Twenty times a year we need the floor and round ends of a tracked robot's hull. Take the middle of the floor's underside as z = 0, with x along the hull. Two mild steel side plates close it, their inner faces 394 mm apart, with ends of R70 about x = −318 and 300, z = 68. Upright walls 1.9 mm thick stand on top, at z = 136, with outer faces at x = −212 and 282. Everything between them must stay open for units lowered in.

A 13 kg battery comes up from below at x = −90. Its cradle is 216 × 336 mm and its strap 276 × 36 mm. Its plate, 322 × 382 mm, takes M5 screws at pitches of 200 × 362 and 304 × 180. A tag reader hangs at x = 118 on four M5 screws, 60 mm square, and its lead's plug needs an 11 mm hole. Expect splashes and humid air.

The floor, both ends and the remains of the top can be one strip, so I laser-cut it from 1.52 mm S235 and roll both ends. It is welded to the sides and coated with them.

The outer radius is 68 mm. The R70 side plates then stand 2 mm proud all round, which gives the fillet weld a land. The top stops at x = −210 and 280, flush with the walls' inner faces, so the walls stand on its edges and the way in stays clear.

The battery's opening is 282 × 340 mm. That leaves 3 mm at each end of the strap and 2 mm at each side of the cradle, and the plate still overlaps the rim by about 20 mm. The sheet is too thin for M5 threads, so eight 6.4 mm holes take clinch nuts. The reader needs only four clearance holes and the 11 mm hole for its lead.

CAD program (CadQuery, mm):

```python
"""Hull shell."""

import cadquery as cq

G16 = 1.52
G14 = 1.9
G11 = 3.04
CLEAR = {3: 3.4, 4: 4.5, 5: 5.5, 6: 6.6, 8: 9.0, 10: 11}
CLINCH_HOLE = {3: 4.2, 4: 5.4, 5: 6.4}
GROMMET = (3, 11)  # its hole lets the lead's plug through
IDLER_X = -318
SPROCKET_X = 300
HULL_Y, HULL_R = 200, 68
HULL_IN = HULL_Y - G11
TOWER_X = (-212, 282)
BATTERY_X = -90
BELLY_HATCH = (282, 340)
BELLY_SCREWS = [(200, 362), (304, 180)]
READER_X = 118
READER_SCREWS = (60, 60)


def corners(w, h, x=0, y=0):
    return [(x + a * w / 2, y + b * h / 2) for a in (-1, 1) for b in (-1, 1)]


BELLY_SCREW_AT = [point for pitches in BELLY_SCREWS for point in corners(*pitches)]

hull = (
    cq.Workplane("XZ", origin=((IDLER_X + SPROCKET_X) / 2, 0, HULL_R))
    .slot2D(SPROCKET_X - IDLER_X + 2 * HULL_R, 2 * HULL_R)
    .slot2D(SPROCKET_X - IDLER_X + 2 * (HULL_R - G16), 2 * (HULL_R - G16))
    .extrude(HULL_IN, both=True)
)
tower = cq.Workplane("XY", origin=(sum(TOWER_X) / 2, 0, 2 * HULL_R)).box(
    TOWER_X[1] - TOWER_X[0] - 2 * G14, 2 * HULL_Y, 10
)
hatch = (
    cq.Workplane("XY", origin=(BATTERY_X, 0, 0))
    .rect(*BELLY_HATCH)
    .extrude(G16)
    .edges("|Z")
    .fillet(8)
)
holes = (
    cq.Workplane("XY")
    .pushPoints([(BATTERY_X + x, y) for x, y in BELLY_SCREW_AT])
    .circle(CLINCH_HOLE[5] / 2)
    .pushPoints(corners(*READER_SCREWS, READER_X))
    .circle(CLEAR[5] / 2)
    .pushPoints([(READER_X, 0)])
    .circle(GROMMET[1] / 2)
    .extrude(G16)
)

result = hull.cut(tower).cut(hatch).cut(holes)
```
